Two upright panels form a drawer bay in a bathroom cabinet, and they must stay 436 mm apart or the drawer slides will bind. One of them is held only lightly at its top. Design the crosspiece that ties them together near the front, above a drawer box.

Measure back from the left panel's front edge, and down from the crosspiece's top face, which is the floor of the opening above. The right panel reaches 21 further forward. Each panel has two 8 mm bores, 11.5 deep, placed 14 and 46 back and 9 down. They suit standard 8 x 30 dowels. The box of the drawer below reaches to 86 under the top face, and there is 150 of free depth behind the left panel's front edge. The drawer's front rises level with the top face and shuts 3 ahead of that edge. No weight rests on the piece. It sits in damp air. Two go in each cabinet, so 4,000 a year.

The length matters most, so I use beech with the grain running from panel to panel. Wood hardly moves along its grain, and the bay stays 436 wide as the humidity changes.

The section is 60 x 18, laid flat. At 60 deep, both dowels have at least 10 mm of wood beside them. At 18 thick, the bores given in the panels fall on the middle of the end. Two dowels per end also stop the rail from twisting, which one would not.

The dowels go 11 into the panel, leaving 19 for the rail. I bore 22 deep, so the drill's point and some spare glue have room.

The rail is crosscut from planed stock and bored in a jig. Its long edges are rounded by 1 mm for paint, and the ends stay bare for glue.

CAD program (OpenSCAD, mm):

```openscad
// Drawer rail.
//
// The origin is the middle of the piece; X runs from panel to panel, Y to the back, Z up.
// The front edge, level with the left panel's, is at Y = -30, and the top face at Z = 9.

$fn = 96;

BOARD = 18;
EASE = 1;
DOWEL_D = 8;
DOWEL_IN_EDGE = 19;
DRILL_POINT = 3;
WIDTH = 740;
INSIDE = WIDTH / 2 - BOARD;
BAY_X = -84;  // the left panel's face in the drawer bay, from the cabinet's centre line
BAY_W = INSIDE - BAY_X;
RAIL_W = 60;
RAIL_DOWELS = 32;
EPS = 0.01;

module board() {
    rotate([90, 0, 90])
        linear_extrude(height = BAY_W, center = true)
            offset(r = EASE)
                square([RAIL_W - 2 * EASE, BOARD - 2 * EASE], center = true);
}

module dowel_hole() {
    translate([0, 0, -EPS])
        cylinder(d = DOWEL_D, h = DOWEL_IN_EDGE + DRILL_POINT + EPS);
}

difference() {
    board();

    for (end = [-1, 1], side = [-1, 1])
        translate([end * BAY_W / 2, side * RAIL_DOWELS / 2, 0])
            rotate([0, -90 * end, 0])
                dowel_hole();
}
```
